- Job: lower bearing of a swinging boom on a forklift attachment. It guides the boom's shaft and carries the boom's weight.
- Housing: steel boss, bore 82 mm, 89 mm long, open at both ends. Datum is its top face.
- Shaft: 69.9 mm, vertical.
- The boom's turning face lies above the housing, 94 mm outside and 71 mm inside. Its height is set to suit the bearing.
- A grease nipple opens into the housing's bore 19 mm below the datum. It is the only one for this bearing.
- Loads: up to 53 kN sideways, 33 kN of it from the boom's overhang and the rest from its swing drive; 12 kN down.
- Motion: 180° back and forth, up to 23°/s.
- Dusty warehouse, greased by hand.
- 30 a year.

Slow swinging under load with hand greasing suits phosphor bronze, turned from bar. One piece does both jobs: a sleeve over the full 89 mm for the side load, and a 95 mm flange, 8 thick, for the weight. The sleeve sees 53,000 / (70 × 89) = 8.5 MPa. The flange sees about 4 MPa.

The outside is turned to 82.1 mm for a press fit. Pressing closes the bore by about 0.08, so it is turned to 70.08 and ends at 70.

One nipple must feed two faces. A groove round the outside meets it 19 mm down, wherever the bush is turned. Two Ø4 holes lead through to a matching groove at the shaft, and two Ø3 holes rise in the middle of the 6 mm wall to the flange's top.

On their own, these two holes would end flat under the boom's face, and nothing would spread their grease: the swing would wipe it round a ring some 4 mm wide, and the outer 7 mm of the face could run dry. So a groove 3 wide and 1 deep is milled in the flange's top, from each hole outward to a radius of 45, which is 2 mm short of the edge of the boom's face. The two grooves lie opposite each other, so a full swing of 180° takes the whole of the boom's face past them. The flange still sees about 4 MPa.

The part in build123d (millimetres):

```python
"""Thrust bush. Its z = 0 is the housing's top face; BOSS_TOP, BOSS_FOOT, HUB_FOOT and BOSS_GREASE_Z count from a level 53 mm above that."""

import math
from collections import namedtuple
from build123d import *

BUSH_CLOSES = 0.8
Bore = namedtuple("Bore", "kind at along d depth pitch thread sink", defaults=(0, 0, 0))
DOWN = (0, 0, -1)


def drilled(at, d, depth, along=DOWN, sink=0):
    return Bore("drill", at, along, d, depth, sink=sink)


def plain(d, start, end, lead=1):
    """Diameters and heights of a round with a chamfer at each end; a negative lead widens the mouths of a bore."""
    return [(d - 2 * lead, start), (d, start + abs(lead)), (d, end - abs(lead)), (d - 2 * lead, end)]


JOURNAL_D = 70
BOSS_BORE = 82
BOSS_TOP = -53
BOSS_FOOT = -142
THRUST_D, THRUST_T = 95, 8
HUB_FOOT = BOSS_TOP + THRUST_T
BOSS_GREASE_Z, GREASE_GROOVE = -72, 6  # from the nipple round the bush, through it to the journal, and up in its wall to the thrust face
GREASE_SPAN = (BOSS_GREASE_Z - BOSS_TOP - GREASE_GROOVE / 2, BOSS_GREASE_Z - BOSS_TOP + GREASE_GROOVE / 2)
THRUST_GROOVES = [(BOSS_BORE - 2, *GREASE_SPAN), (JOURNAL_D + 2, *GREASE_SPAN)]
THRUST_HOLES = [h for s in (-1, 1) for h in (drilled((0, s * BOSS_BORE / 2, BOSS_GREASE_Z - BOSS_TOP), 4, (BOSS_BORE - JOURNAL_D) / 2 + 1, (0, -s, 0)),
    drilled((0, s * (BOSS_BORE + JOURNAL_D) / 4, THRUST_T), 3, HUB_FOOT - BOSS_GREASE_Z, sink=4))]
FACE_GROOVE_W, FACE_GROOVE_DEPTH, FACE_GROOVE_RADII = 3, 1, ((BOSS_BORE + JOURNAL_D) / 4, 45)  # from each rising hole outward, to spread its grease over the thrust face
FACE_GROOVES = [[(x * FACE_GROOVE_W / 2, s * FACE_GROOVE_RADII[k], FACE_GROOVE_W / 2) for x, k in ((-1, 0), (1, 0), (1, 1), (-1, 1))] for s in (-1, 1)]


def bush_profiles(bore, seat, length, flange_d=0, flange_t=0):
    """A bronze bush as turned, from z = -length to 0, with its flange above that. Pressed in, its bore closes to size."""
    press = 0.08 if seat < 60 else 0.1
    d = seat + press
    top = [(d, 0), (flange_d, 0), (flange_d, flange_t - 0.5), (flange_d - 1, flange_t)] if flange_d else [(d, -0.5), (d - 1, 0)]
    return [(d - 1, -length), (d, 1 - length), *top], plain(bore + BUSH_CLOSES * press, -length, flange_t, -0.4)


THRUST_BUSH = bush_profiles(JOURNAL_D, BOSS_BORE, BOSS_TOP - BOSS_FOOT, THRUST_D, THRUST_T)


def outline(corners):
    """A face through corners (x, y), or (x, y, radius) where they are rounded."""
    points, runs = [Vector(c[0], c[1]) for c in corners], []
    for k, corner in enumerate(corners):
        p = points[k]
        if len(corner) < 3:
            runs.append((p,))
            continue
        back, on = (points[k - 1] - p).normalized(), (points[(k + 1) % len(points)] - p).normalized()
        half = math.acos(back.dot(on)) / 2
        leg, crown = corner[2] / math.tan(half), corner[2] / math.sin(half) - corner[2]
        runs.append((p + back * leg, p + (back + on).normalized() * crown, p + on * leg))
    edges = []
    for run, following in zip(runs, runs[1:] + runs[:1]):
        if len(run) == 3:
            edges.append(Edge.make_three_point_arc(*run))
        if (following[0] - run[-1]).length > 1e-6:
            edges.append(Edge.make_line(run[-1], following[0]))
    face = Face(Wire(edges))
    return face if face.normal_at().Z > 0 else -face


def half_section(outer, inner=()):
    """The section of a round piece beside the Z axis, from diameters and heights that both run upward."""
    inner = list(inner) or [(0, outer[-1][1])]
    if inner[0][0] == 0:
        inner = [(0, outer[0][1]), *inner]
    elif inner[-1][0] == 0:
        inner = [*inner, (0, outer[-1][1])]
    return Plane.XZ * outline([(d / 2, z) for d, z in [*outer, *reversed(inner)]])


def cut_grooves(grooves, open_to=200):
    """Grooves (root diameter, from z, to z), open to the outside, or to a smaller diameter if they lie in a bore."""
    for d, start, end in grooves:
        revolve(Plane.XZ * outline([(d / 2, start), (open_to / 2, start), (open_to / 2, end), (d / 2, end)]), Axis.Z, mode=Mode.SUBTRACT)


def cut_holes(holes):
    for h in holes:
        core = h.d - h.pitch
        wall = [(h.sink / 2, 0), (h.d / 2, (h.sink - h.d) / 2)] if h.sink else [(h.d / 2, 0)]
        if h.kind == "tap":
            wall += [(h.d / 2, h.thread), (core / 2, h.thread)]
        tip = h.depth + (0 if h.kind == "flat" else core / 2 / math.tan(math.radians(59)))
        section = Plane(origin=h.at, z_dir=h.along) * (Plane.XZ * outline([(0, 0), *wall, (core / 2, h.depth), (0, tip)]))
        revolve(section, Axis(h.at, h.along), mode=Mode.SUBTRACT)


def turned(outer, inner=(), grooves=(), holes=(), inner_grooves=()):
    with BuildPart() as piece:
        revolve(half_section(outer, inner), Axis.Z)
        cut_grooves(grooves)
        cut_grooves(inner_grooves, open_to=2)
        cut_holes(holes)
    return piece.part


with BuildPart() as bush:
    add(turned(*THRUST_BUSH, THRUST_GROOVES[:1], THRUST_HOLES, THRUST_GROOVES[1:]))
    extrude([Pos(0, 0, THRUST_T) * outline(groove) for groove in FACE_GROOVES], amount=FACE_GROOVE_DEPTH, dir=DOWN, mode=Mode.SUBTRACT)

result = bush.part
```
